Below the scanner slot of a robot's body, a black ABS floor has to be held up and joined to the curved outer cover, also ABS. Two upright supports at each end of the robot do this, standing on a steel shelf. Measured from the cover's inside at shelf level, the cover is upright to 27 mm above the shelf, then leans in by 7.8 mm at 39.8 mm height and by 14 mm at 65 mm, and is upright again from there. The floor's underside is 79 mm above the shelf and reaches 135 mm inward. A scanner's bracket stands 11 mm from the support's middle plane. The load is the cover's weight and a hand pressed on the floor. The yearly number is 240.

Cover and floor meet at an angle and both need a glue edge, so the support is a flat rib set on edge. One edge follows the cover, the top carries the floor, and the bottom rests on the shelf.

It is laser-cut from 3 mm black ABS sheet. The same plastic as its neighbours lets one cement join all three, and the laser follows the cover's kinked profile without a tool.

- **Cover edge:** it repeats the five points of the cover's inside, set back by 0.14 mm for the glue.
- **Height:** 79 mm, so that the floor's load goes straight down to the shelf.
- **Length:** 119 mm inward, which supports most of the floor's depth and stops 16 mm short of its inner edge.

At 3 mm thick it also passes the scanner's bracket. It isn't fixed to the shelf, so the whole cover lifts off with it.

The model, in CadQuery:

```python
"""Slot rib. Its x runs inward from the cover's inside at shelf level, and its y up from the shelf."""

import math
import cadquery as cq

SHEET = 3.04
WALL = 3
WAIST = 359
SLOT_LOW = 437
SLOT_END = 370
BAND = [(WAIST, 290, -514, 514, 140), (383, 290, -514, 514, 140), (396, 287, -506, 506, 137), (420, 286, -500, 500, 136), (484, 286, -500, 500, 136)]
LINER_GLUE = 0.14
SHELF_Z = 352
SHELF_TOP = SHELF_Z + SHEET


def inset(row, side, rear=None, front=None):
    """A plan's sizes, drawn in by so much."""
    rear, front = rear or side, front or side
    return (row[0] - side, row[1] + rear, row[2] - front, *(r - side for r in row[3:]))


def leans(rows):
    """For each step between two rows: how far the side, the rear and the front lean in, in radians."""
    return [[math.atan2(way * (a[k] - b[k]), b[0] - a[0]) for k, way in ((1, 1), (2, -1), (3, 1))] for a, b in zip(rows, rows[1:])]


def inner_row(row, below, above, drop=None):
    """The row one wall further in, at a crease between two sets of leans."""
    if drop is None:
        drop = max((WALL * math.sin((a + b) / 2) / math.cos((a - b) / 2) for a, b in zip(below, above)), key=abs)
    steps = [sum((WALL - drop * math.sin(t)) / math.cos(t) for t in pair) / 2 for pair in zip(below, above)]
    return (row[0] - drop, *inset(row[1:], *steps))


def inner_rows(rows):
    steps = leans(rows)
    creases = [inner_row(row, a, b) for row, a, b in zip(rows[1:], steps, steps[1:])]
    return [inner_row(rows[0], steps[0], steps[0], 1), *creases, inner_row(rows[-1], steps[-1], steps[-1], -1)]


rows = inner_rows(BAND)[1:3] + [(z, *inset(BAND[-1][1:], WALL)) for z in (BAND[-2][0], SLOT_LOW - WALL)]
edge = [(rear - BAND[0][2] - WALL + LINER_GLUE, z - SHELF_TOP) for z, _, rear, *_ in rows]
length = -BAND[0][2] - SLOT_END - 25
rib = (
    cq.Workplane("XY")
    .polyline([(length, 0), (length, edge[-1][1]), *edge[::-1], (LINER_GLUE, 0)])
    .close()
    .extrude(WALL / 2, both=True)
)

result = rib
```
